A research rover that turns by skidding needs twenty wheels a year, each driven by an 8 mm axle. A 12 mm spacer ends at the wheel's hub; take that face as datum. The axle ends 16.5 mm outboard of it, and an M3 end screw with a 16 mm washer must clamp the hub against the spacer. A 2 x 2 x 10 mm key, standing 0.8 mm out of the axle from 3.5 to 13.5 mm, brings up to 4.4 N m at stall. The frame is 7 mm inboard of the datum. The tread is a strip 22.6 mm wide, 4 mm of rubber on 1.5 mm of woven backing, held by seven 3 mm rivets, and must run at 100 mm diameter. The floor pushes with 50 N upward and 42 N sideways.

The tread's 5.5 mm thickness sets the drum at 89 mm. Lips of 97 mm leave a groove 23 mm wide, which keeps the strip from creeping sideways in a skid while the rubber still stands 1.5 mm proud.

I turn the wheel from 6061-T6, with rim, dish and bore in one chucking so that it runs true.

- The hub is 17 mm long, half a millimetre more than the axle, so the washer clamps the hub and not the shaft.
- At stall the key presses with 4.4 / 0.004 = 1,100 N on about 6.4 mm², or 172 MPa. The alloy yields near 276.
- The web is 6 mm thick and sunk 8 mm from the outer face, which keeps the screw head inside the rim.
- Six milled windows leave spokes 4 mm wide at the waist. At stall each carries only about 22 N round the wheel.
- The rim is 2.5 mm thick, with seven rivet holes.

The model, in CadQuery:

```python
"""Wheel. z points outboard from the rim's inner edge; the brief's datum, where the spacer meets the hub, is at z = 2."""

import cadquery as cq

LEAD_IN = 0.5
WHEEL_D = 100
WHEEL_W = 27
TREAD_T = 4
BACKING_T = 1.5  # the woven carcass under the rubber, which the rivets hold
DRUM_D, RIM_BORE, LIP_D, LIP_W = WHEEL_D - 2 * (TREAD_T + BACKING_T), 84, 97, 2
WEB_BACK, WEB_FRONT, HUB_D, HUB_BACK = 13, 19, 18, 2
SPOKES, WINDOW_AT, WINDOW_R, WINDOW_CORNER = 6, 39, 17.5, 3.5
RIVET_HOLE = 3.1
RIVET_ANGLES = (9, 60, 120, 180, 240, 300, 351)  # from the tread's seam
AXLE_D = 8
KEY = 2
KEYWAY_TO = 5


def turned(*profile):
    """Revolves (diameter, z) points about the z axis."""
    points = [(d / 2, z) for d, z in profile]
    return cq.Workplane("XZ").polyline(points).close().revolve(360, (0, 0), (0, 1))


def wheel_window():
    web = cq.Workplane("XY", origin=(0, 0, WEB_BACK))
    depth = WEB_FRONT - WEB_BACK
    return (
        web.circle(RIM_BORE / 2)
        .extrude(depth)
        .intersect(web.center(WINDOW_AT, 0).circle(WINDOW_R).extrude(depth))
        .edges("|Z")
        .edges(">Y or <Y")
        .fillet(WINDOW_CORNER)
    )


w, c = WHEEL_W, LEAD_IN
wheel = turned(
    (AXLE_D + 2 * c, HUB_BACK), (HUB_D, HUB_BACK), (HUB_D, WEB_BACK), (RIM_BORE, WEB_BACK), (RIM_BORE, 0), (LIP_D, 0), (LIP_D, LIP_W), (DRUM_D, LIP_W),
    (DRUM_D, w - LIP_W), (LIP_D, w - LIP_W), (LIP_D, w - c), (LIP_D - 2 * c, w), (RIM_BORE + 2 * c, w), (RIM_BORE, w - c), (RIM_BORE, WEB_FRONT), (AXLE_D, WEB_FRONT), (AXLE_D, HUB_BACK + c),
)

window = wheel_window()
for i in range(SPOKES):
    wheel = wheel.cut(window.rotate((0, 0, 0), (0, 0, 1), i * 360 / SPOKES))

wheel = wheel.cut(cq.Workplane("XY").box(KEYWAY_TO, KEY, w, centered=(False, True, False)))

rivet = cq.Workplane("YZ", origin=(RIM_BORE / 2 - 1, 0, w / 2)).circle(RIVET_HOLE / 2).extrude(5)
for angle in RIVET_ANGLES:
    wheel = wheel.cut(rivet.rotate((0, 0, 0), (0, 0, 1), angle))

result = wheel
```
